This cover shuts in three current sensors at the breaker's back and ties their copper bars together, so that the poles' fault forces cancel in it.

Widths are from the middle pole, heights from the mounting rails, depths rearward from the cover's seat. The seat is a recess 207 mm wide, from height 11.2 to 141.8. It has pilot holes for 2.9 mm screws at 0 and ±70 mm, heights 48 and 135. The bars are 40 mm square, at 0 and ±70 mm, height 90; terminals bear on their ends at depth 6 mm.

Barriers 3 mm thick hang in at ±35 mm: hooks enter at heights 53 to 69 and 119 to 135, drop 5 mm and grip up to 5.7 mm.

At fault peak the middle bar, levered about the wall ahead, presses sideways with 5.2 kN x 64.5 / 28.75 = 11.7 kN. Indoors; 4,000 a year.

To tie the bars, the cover has to be one rigid plate with close windows. They are 40.3 mm square, 0.15 mm a side, so a bar meets the plate before it has moved far. The push lands on 40 x 5.5 mm: 11,700 / 220 = 53 MPa of pressure. It lands on a solid web, 29.7 mm wide, but does not end at the next bar: at the same moment the bar on the other side is thrown outward with 0.808 / 0.866 of the force, 10.9 kN, so the plate is pulled between the two. The barriers' slots lie above and below the windows to leave those webs whole.

The plate is 5.5 mm thick. That fits the barriers' hooks and leaves the bars' ends 0.5 mm proud, so the terminals bear on copper. The slots are 3.3 x 16.4 mm, high enough to let the hooks in before they drop.

Six screws sit in wells 3 mm deep, which sink their heads below the face and leave 2.5 mm to clamp.

It is cut from glass-epoxy laminate of the heat-resistant grade FR5, with its warp upright: it insulates, and does not creep under load as a warm thermoplastic would. SMC does the same and could be moulded, but in SMC the cover would not hold. The rim outside an outer window is 13.15 x 5.5 mm and spans 40.3 mm; built in at its ends and evenly loaded, it sees 10,900 x 40.3 / 12 = 36,600 N mm on 5.5 x 13.15² / 6 = 159 mm³, or 230 MPa, and SMC breaks at 150 to 200 MPa in bending. There is no room for a wider rim. The laminate bears about 300 MPa, but less on warm copper and at the windows' sharp corners, so I also set the rim's inner face back by 0.5 mm over its middle 20 mm. The bar then bears only on the 10 mm at each end, with the middle of its push 5.15 mm from the root, and the rim sees 5,450 x 5.15 x 35.15 / 40.3 = 24,500 N mm, or 154 MPa: about half of what the laminate bears, and still too much for SMC. The pressure on these ends is 10,900 / 110 = 99 MPa; the laminate's edge takes about 200.

The sheet is sanded from 6 mm to 5.5 mm. A water jet 0.8 mm wide cuts the rim, windows and slots, and so leaves corners of 0.4 mm radius; it starts from holes drilled in the waste, as piercing would split the layers. The wells are milled.

The model, in CadQuery, is the plate as cut, with straight walls.

```python
"""Sensor cover. Shuts the sensors in and ties the three lower bars together, so that a fault's forces cancel in it.

x runs from the middle pole and z up from the mounting rails. y runs rearward from the breaker's front: the cover's seat is at y = 183.5.
Cut from glass-epoxy laminate with its warp along z, so its walls have no draft.
"""

import cadquery as cq

POLE_PITCH = 70
POLES, PARTITIONS = (-POLE_PITCH, 0, POLE_PITCH), (-POLE_PITCH / 2, POLE_PITCH / 2)
BACK = 186
SENSOR_COVER_SCREWS = [(x, z) for z in (48, 135) for x in POLES]
BAR = 40
LOWER_Z = 90
BAR_PLAY = 0.15
COLLAR_END = BACK + 3
BARRIER_TAB = 16
BARRIER_SLOT = 3.3
BARRIER_HOOKS, BARRIER_DROP = (56, 122), 5  # heights of the hooks' middles once they have dropped, and their drop
SENSOR_SEAT = 163
SENSOR_DEPTH = 20.5
SENSOR_BACK = SENSOR_SEAT + SENSOR_DEPTH
SENSOR_COVER, SENSOR_COVER_GRIP = (-103.3, 103.3, 11.4, 141.6), 2.5
RIM_RELIEF, RIM_RELIEF_H = 0.5, 20  # depth into the rims outside the outer windows, and height

THICKNESS = COLLAR_END - SENSOR_BACK
THROUGH = THICKNESS + 1


def patches(places, w, h, r):
    """Rounded rectangles, w along x and h along z, centred on places (x, z), for a ZX workplane."""
    return cq.Sketch().push([(z, x) for x, z in places]).rect(h, w).reset().vertices().fillet(r)


back = cq.Workplane("ZX", origin=(0, SENSOR_BACK, 0))
front = cq.Workplane("XZ", origin=(0, COLLAR_END, 0))

x0, x1, z0, z1 = SENSOR_COVER
plate = patches([((x0 + x1) / 2, (z0 + z1) / 2)], x1 - x0, z1 - z0, 3)
cover = back.placeSketch(plate).extrude(THICKNESS)

window = BAR + 2 * BAR_PLAY
bar_windows = patches([(x, LOWER_Z) for x in POLES], window, window, 0.4)
cover = cover.cut(back.placeSketch(bar_windows).extrude(THROUGH))

# The outer bars bear on their rims only near the windows' corners, where they bend them least.
rim_reliefs = patches(
    [(s * (POLE_PITCH + window / 2), LOWER_Z) for s in (-1, 1)], 2 * RIM_RELIEF, RIM_RELIEF_H, 0.4
)
cover = cover.cut(back.placeSketch(rim_reliefs).extrude(THROUGH))

barrier_slots = patches(
    [(x, z + BARRIER_DROP) for x in PARTITIONS for z in BARRIER_HOOKS], BARRIER_SLOT, BARRIER_TAB + 0.4, 0.4
)
cover = cover.cut(back.placeSketch(barrier_slots).extrude(THROUGH))

screw_holes = front.pushPoints(SENSOR_COVER_SCREWS).circle(3.3 / 2).extrude(THROUGH)
screw_heads = front.pushPoints(SENSOR_COVER_SCREWS).circle(7.5 / 2).extrude(THICKNESS - SENSOR_COVER_GRIP)
cover = cover.cut(screw_holes).cut(screw_heads)

result = cover
```
